Spatter and dust fall on a welding positioner's control box, whose top and outer side are open for wiring. This part closes both. The box is 98.5 mm wide, 245 deep and 195 high. From its lower front corner on the frame side, M4 nuts lie in the top 10 mm outward, and in the outer side 10 mm up, each at 25 and 220 mm from the front. Switches stand 22 mm out of the front panel. A power supply on the inner wall, 48 to 177 mm from the front and 70 to 167 mm up, gives off most of the heat. Four trimmers face the outer side 20.4 mm up, at 140, 148, 156 and 164 mm from the front, and are set with a small screwdriver while the box is closed. The box holds 230 V mains, so this part must be earthed: a wire from the box's earth stud ends on an M4 x 8 weld stud inside the outer side, 215 mm from the front and 100 mm up. The yearly number is 400.

Two open sides that meet at an edge can be closed by one sheet with one bend: 1.5 mm DC01, laser-cut and folded to an L. It lies on the outside of the box, so the seams are lapped.

The top runs 22 mm past the panel as a visor, as far as the switches stand out, to keep falling spatter off them. The outer side tapers from 22 mm at the top to 2 mm at the bottom, so a hand reaches the controls from the side.

Four 5 mm holes give the M4 screws 0.5 mm of play each way, enough for the tolerance of the folds. Eight upright slots, 50 x 3 mm, sit level with the upper part of the power supply and let warm air out. Four 5 mm holes open the trimmers to a screwdriver.

The earth stud is a piece of its own and isn't drawn here. It is shot onto the bare sheet before painting and masked from the paint, because painted laps and screws are no sure earth.

The part in CadQuery (millimetres):

```python
"""Box hood. Top and outer side in one, drawn forward over the panel as a visor."""

import cadquery as cq

CLEAR = {3: 3.4, 4: 4.5, 5: 5.5, 6: 6.6, 8: 9}
BOX_W, BOX_D, BOX_H, SHEET_T, SHEET_R = 98.5, 245, 195, 1.5, 1.5
LIP_SCREW = 10
LIP_SCREWS_Y = (25, 220)
VISOR_TOP, VISOR_LOW = 22, 2
BOARD = (80, 112, 1.6)
BOARD_AT = (-50, 178)
BOARD_UP = 10
TRIMMERS_Y, TRIMMER_UP, TRIMMER_HOLE = (-38, -30, -22, -14), 8.8, 5  # their screws on the board, which a driver reaches through the hood
VENT_W = 3
VENT_L = 50
VENT_STEP = 8
VENTS = 8
VENT_HIGH = (110, 150)

bend, length, high = SHEET_R + SHEET_T, BOX_D + VISOR_TOP, BOX_H + SHEET_T
edge = bend - BOX_W - SHEET_T

# The bent sheet, over its full length
hood = (
    cq.Workplane("XZ", origin=(0, BOX_D, 0))
    .moveTo(0, high)
    .lineTo(edge, high)
    .tangentArcPoint((-bend, -bend))
    .lineTo(-BOX_W - SHEET_T, 0)
    .lineTo(-BOX_W, 0)
    .lineTo(-BOX_W, high - bend)
    .tangentArcPoint((SHEET_R, SHEET_R))
    .lineTo(0, BOX_H)
    .close()
    .extrude(length)
)

# The side's front edge slopes back below the visor
slope = (
    cq.Workplane("YZ", origin=(-BOX_W - SHEET_T - 1, 0, 0))
    .polyline([
        (-VISOR_TOP, high - bend),
        (-VISOR_LOW, 0),
        (-VISOR_LOW, -1),
        (-VISOR_TOP - 1, -1),
        (-VISOR_TOP - 1, high - bend),
    ])
    .close()
    .extrude(SHEET_T + 2)
)
hood = hood.cut(slope)

# Rounded corners
hood = hood.edges("|X and <Z").fillet(1)
hood = hood.edges("|Z and >X and >Y").fillet(1)
hood = hood.edges("|Z and >X and <Y").fillet(2)

# Screws in the top
hood = (
    hood.copyWorkplane(cq.Workplane("XY", origin=(0, 0, high)))
    .pushPoints([(-LIP_SCREW, y) for y in LIP_SCREWS_Y])
    .circle(CLEAR[4] / 2 + 0.25)
    .cutBlind(-SHEET_T)
)

# Screws, trimmers and vents in the side
side = cq.Workplane("YZ", origin=(-BOX_W, 0, 0))
hood = (
    hood.copyWorkplane(side)
    .pushPoints([(y, LIP_SCREW) for y in LIP_SCREWS_Y])
    .circle(CLEAR[4] / 2 + 0.25)
    .cutBlind(-SHEET_T)
    .copyWorkplane(side)
    .pushPoints([(BOARD_AT[1] + y, BOARD_UP + BOARD[2] + TRIMMER_UP) for y in TRIMMERS_Y])
    .circle(TRIMMER_HOLE / 2)
    .cutBlind(-SHEET_T)
    .copyWorkplane(side)
    .center(*VENT_HIGH)
    .rarray(VENT_STEP, 1, VENTS, 1)
    .slot2D(VENT_L, VENT_W, 90)
    .cutBlind(-SHEET_T)
)

result = hood
```
